- Visible front, slope and top of a furnace door, made for 400 furnaces a year.
- Datum: cabinet front face, centreline, bench.
- Door frame round it: side flanges with inner faces 208.5 mm either side, bottom flange with its upper face at 197.5 mm. The flanges' front edges are 55 mm ahead up to a height of 526 mm, then slope back at 52° from upright to 555 mm. The frame's back sheet begins 5.5 mm ahead and runs into the side flanges in bends of 1.5 mm inner radius. Frame and skin become one unit.
- Latch bush: 24 mm sleeve with a flat 10 mm below its axis, 171 mm to the right at 345 mm height. The skin must keep it from turning.
- Four springs push outwards on the skin with 21 N each, 123 mm above, below, left and right of a point on the centreline at 345 mm height.
- A plug tray behind runs at 140 °C; warm air must escape at the top.
- The outside is wiped with 70% ethanol.

Front, slope and top come from one 1.5 mm steel sheet with bends of 52° and 38°, so no seam crosses the face that is wiped. Sheet steel also welds readily to the frame, and the whole door is powder coated afterwards.

The skin is 416.6 mm wide. That leaves 0.2 mm on each side in the frame, enough to drop in and close enough to weld. Its top ends against the frame's back sheet. Its two rear corners are cut off by 2 mm at 45°: left square, they would meet the inner radius of the frame's bends and hold the skin about 0.75 mm short.

Warm air collects under the slope, so the vents are there: fifteen slots of 22 x 6 mm at a pitch of 25 mm, about 1860 mm² in all. They lie in the middle of a flat 44.6 mm long, 11 mm from either bend.

The latch hole is 24.5 mm across with a flat 10.25 mm below its centre. The flat stops the bush from turning with the handle. There are no other holes in the front: the studs for the springs are welded to the inside.

The part in build123d (millimetres):

```python
"""Door skin."""

from math import cos, radians, tan
from build123d import *

LEFT = (-1, 0, 0)
BACK = (0, 1, 0)
ON = (Align.CENTER, Align.CENTER, Align.MIN)
CUT = Mode.SUBTRACT
T, R = 1.5, 1.5  # thickness, inner bend radius
BEND, SEAM = T + R, 0.2
HALF = 210
TOP = 555
PROUD = 55
AXIS_Z = 345
GAP = 4
DOOR_Z = 196
BEVEL, BEVEL_Z = 52, 526
BEVEL_Y = -PROUD + (TOP - BEVEL_Z) * tan(radians(BEVEL))
SLOTS, SLOT_PITCH, SLOT = 15, 25, (22, 6)
SKIN_Y = -PROUD + T
CORNER = 2  # cut off the top's rear corners, to clear the frame's bends
LATCH_X = 171
SLEEVE_D = 24
SLEEVE_FLAT = 10


def block(a, b, mode=Mode.ADD):
    """A box between two corners."""
    with Locations((Vector(a) + Vector(b)) / 2):
        Box(*(abs(p - q) for p, q in zip(a, b)), mode=mode)


def facing(y):
    """The upright plane at y, seen from the front."""
    return Plane.XZ.offset(-y)


def flange(edge, width, flat, angle=90, ears=(0, 0)):
    """Bends a flange up from `edge` (on the outer face: x along it, y outward) and returns its far edge."""
    axis = edge * Pos(Z=BEND)
    revolve(Face.make_rect(width, T, Plane(edge * Pos(Z=T / 2) * Rot(X=90))), axis.x_axis, angle)
    root = axis * Rot(X=angle) * Pos(Z=-BEND)
    with Locations(root * Pos((ears[1] - ears[0]) / 2, flat / 2)):
        Box(width + sum(ears), flat, T, align=ON)
    return root * Pos(Y=flat)


width = 2 * (HALF - T - SEAM)
first, second = [BEND * tan(radians(a / 2)) for a in (BEVEL, 90 - BEVEL)]  # what each bend takes from the flats
slope = (TOP - BEVEL_Z) / cos(radians(BEVEL)) - first - second
with BuildPart() as skin:
    block((-width / 2, -PROUD, DOOR_Z + T), (width / 2, SKIN_Y, BEVEL_Z - first))
    edge = flange(Location(Plane((0, -PROUD, BEVEL_Z - first), LEFT, BACK)), width, slope, BEVEL)
    flange(edge, width, -GAP - T - BEVEL_Y - second, 90 - BEVEL)
    chamfer(skin.edges().filter_by(Axis.Z).group_by(Axis.Y)[-1], CORNER)
    with BuildSketch(Plane(edge * Pos(Y=-slope / 2))):
        with GridLocations(SLOT_PITCH, 0, SLOTS, 1):
            SlotOverall(*SLOT, rotation=90)
    extrude(amount=T, mode=CUT)
    with BuildSketch(facing(SKIN_Y)):
        with Locations((LATCH_X, AXIS_Z)):
            Circle(SLEEVE_D / 2 + 0.25)
        split(bisect_by=Plane.XZ.offset(SLEEVE_FLAT + 0.25 - AXIS_Z), keep=Keep.BOTTOM)
    extrude(amount=T, mode=CUT)

result = skin.part
```
